An optical encoder on the rear of a servo motor needs a base that holds its disc housing and its circuit board. Heights are from the motor's rear face, angles from horizontal. The base centres on a pilot 38.96 mm across and 1 high, and is fixed by three M2 x 8 screws into threads at radius 21.6, at 0°, 125° and 240°. Inside, a plate 37.6 mm across reaches height 1.95, and screw heads reach radius 18.4 and height 3.55. The disc housing, 36.6 mm across, rests at height 6 with a 34.94 mm spigot 1.8 deep; at 90° it has a lug 5.85 wide and 1.2 deep out to radius 21, under which two lamp leads pass outward. The board lies at 12.5, held by three M2 x 6 screws at radius 20.8 (30°, 150°, 270°). A cover leaves a radius of 24.2 mm. 100,000 are made yearly.

What matters is the distance from motor face to board, because the sensor's gap to the disc depends on it. A rigid metal ring with three posts sets it in one piece. I die-cast it in A380, face and tap the posts, then turn the foot to height from them, so casting error stays out of that distance.

The ring is 48 mm across and 6 high. Its foot is bored 39 mm for the pilot. A deck 1.8 mm thick begins at 4.2, which clears the screw heads by 0.65 mm, and its 35 mm bore takes the housing's spigot.

The 4.4 mm posts stand 0.2 mm outside the housing and hold 6 mm of thread. A 6 mm notch at 90°, open to the top and sunk to 2.2, keys the lug and lets the lamp's leads drop in beneath it. The fixing screws have 5 mm spot faces at 5.3. Their uneven angles allow one position only.

CAD program (CadQuery, mm):

```python
"""Encoder carrier."""

import math
import cadquery as cq

SIDE = 60
HALF = SIDE / 2
GASKET_AT = 57.5
STOCK = 0.5  # on cast faces that are machined
DRAFT_OUT = 1.5
TAP_DRILL = {1.6: 1.25, 2: 1.6, 2.5: 2.05, 3: 2.5, 5: 4.2}
REAR_PILOT_D = 39
REAR_PILOT_H = 1
BLIND_THREAD, BLIND_DRILL = 6, 7.5  # tapped holes for screws 6 long
CARRIER_OD, CARRIER_H, CARRIER_DECK, CARRIER_BORE = 48, 6, 4.2, 35
CARRIER_SCREW_R, CARRIER_ANGLES, CARRIER_SEAT, SPOT_FACE = 21.6, (0, 125, 240), 5.3, 5  # uneven, so that it fits one way only
POST_R, POST_D, POST_ANGLE, LAMP_NOTCH, NOTCH_FROM = 20.8, 4.4, 30, 6, 2.2
BOARD_AT = 70


def tan(angle):
    return math.tan(math.radians(angle))


def polar(r, angle):
    return r * math.cos(math.radians(angle)), r * math.sin(math.radians(angle))


def section(points):
    """Half the section of a round shape, through points (r, z)."""
    return cq.Workplane("XZ").polyline(points).close()


def level(z):
    return cq.Workplane("XY", origin=(0, 0, z))


def tapped(d, thread, drill):
    """A blind tapped hole from z = 0 downward, with the tap drill's end under it."""
    core = TAP_DRILL[d] / 2
    points = [(0, 0), (d / 2, 0), (d / 2, -thread), (core, -thread), (core, -drill + core * tan(20)), (0, -drill)]
    return section(points).revolve(360, (0, 0), (0, 1)).val()


def carrier_screws():
    return [polar(CARRIER_SCREW_R, angle) for angle in CARRIER_ANGLES]


def at_posts(z, shape):
    """The shape at each of the three posts, at height z."""
    return level(z).polarArray(POST_R, POST_ANGLE, 360, 3).eachpoint(lambda loc: shape.moved(loc), True)


POST_TOP = BOARD_AT - GASKET_AT


def carrier_casting():
    out, skirt, bore = CARRIER_OD / 2, REAR_PILOT_D / 2 - STOCK, CARRIER_BORE / 2
    ring = [(skirt + 0.1, -STOCK), (out, -STOCK), (out - 0.2, CARRIER_H), (bore + 0.1, CARRIER_H), (bore, CARRIER_DECK), (skirt - 0.15, CARRIER_DECK)]
    post = cq.Solid.makeCone(POST_D / 2 + 0.1, POST_D / 2 - 0.1, POST_TOP + STOCK - CARRIER_H)
    top = LAMP_NOTCH / 2
    bottom = top - (CARRIER_H - NOTCH_FROM) * tan(DRAFT_OUT)
    notch = (
        cq.Workplane("XZ")
        .polyline([(-bottom, NOTCH_FROM), (bottom, NOTCH_FROM), (top, CARRIER_H), (-top, CARRIER_H)])
        .close()
        .extrude(-HALF)
    )
    return (
        section(ring)
        .revolve(360, (0, 0), (0, 1))
        .union(at_posts(CARRIER_H, post))
        .cut(notch)  # open to the top: the lamp's leads drop in under the disc housing's lug
    )


def carrier_seat_cut():
    seat, top, corner = REAR_PILOT_D / 2, REAR_PILOT_H + 0.5, 0.2
    return (
        cq.Workplane("XZ")
        .moveTo(HALF, -1)
        .lineTo(HALF, 0)
        .lineTo(seat + 0.3, 0)
        .lineTo(seat, 0.3)
        .lineTo(seat, top - corner)
        .tangentArcPoint((seat - corner, top), relative=False)
        .lineTo(seat - 1, top)
        .lineTo(seat - 1, -1)
        .close()
        .revolve(360, (0, 0), (0, 1))
    )


carrier = (
    carrier_casting()
    .cut(carrier_seat_cut())
    .cut(level(POST_TOP).circle(HALF).extrude(2 * STOCK))
    .cut(at_posts(POST_TOP, tapped(2, BLIND_THREAD, BLIND_DRILL)))
    .copyWorkplane(level(CARRIER_H))
    .pushPoints(carrier_screws())
    .cboreHole(2.2, SPOT_FACE, CARRIER_H - CARRIER_SEAT)
)

result = carrier
```
